The carrier's orange side skirt needs a dark field on each flank, large enough for a sticker with the type and the rated load that can be read from across an aisle. Two per carrier, 400 a year, preferably one piece for both sides.

Positions run along the flank from the drive wheel's axis, rearward positive; heights are from the floor.

The skirt is formed ABS. Its flank is flat from -99 to 313 mm; beyond that it curves. Upward it is flat to 199 mm, where the top edge starts to round, and downward to about 100 mm. At the front the top edge drops along a line that leans back 27 degrees and passes through -100 mm at a height of 150. That edge is rounded by about 15 mm too.

No load, only brushing and cleaning. The skirt grows and shrinks with the temperature, and the panel must not peel.

Since the skirt is ABS, the panel is black ABS as well: both grow alike, so the bond is not sheared with every change of temperature. A sheet of 1 mm lies flat and offers little edge to catch. It is cut by laser, which needs no tool, and bonded on.

The panel keeps to the flat part of the flank. It runs from -80 mm to 294 mm and from 143 to 195 mm in height, so its 52 mm of height end 4 mm below the rounded top edge.

The front end leans back 25 degrees, close to the skirt's own 27, and keeps about 20 mm from that edge. The rear end leans 40 degrees, and the lower rear corner has a 26 mm radius.

The piece is flat and has no features on its faces. Turned over, it fits the other flank, so one outline serves both.

CAD program (CadQuery, mm):

```python
"""Side panel, drawn flat: x runs rearward from the drive wheel's axis, y up from the panel's lower edge, which sits 143 mm above the floor."""

import math
import cadquery as cq

LABEL_H = 52
LABEL_Y = (-80, 250)
LABEL_SLANT = (25, 40)
LABEL_T = 1


def tan(angle):
    return math.tan(math.radians(angle))


(front, rear), (front_slant, rear_slant) = LABEL_Y, LABEL_SLANT
panel = (
    cq.Workplane("XY")
    .polyline([(front, 0), (rear, 0), (rear + LABEL_H * tan(rear_slant), LABEL_H), (front + LABEL_H * tan(front_slant), LABEL_H)])
    .close()
    .extrude(LABEL_T)
    .edges("|Z").edges("<Y").edges(">X")
    .fillet(LABEL_H / 2)
)

result = panel
```
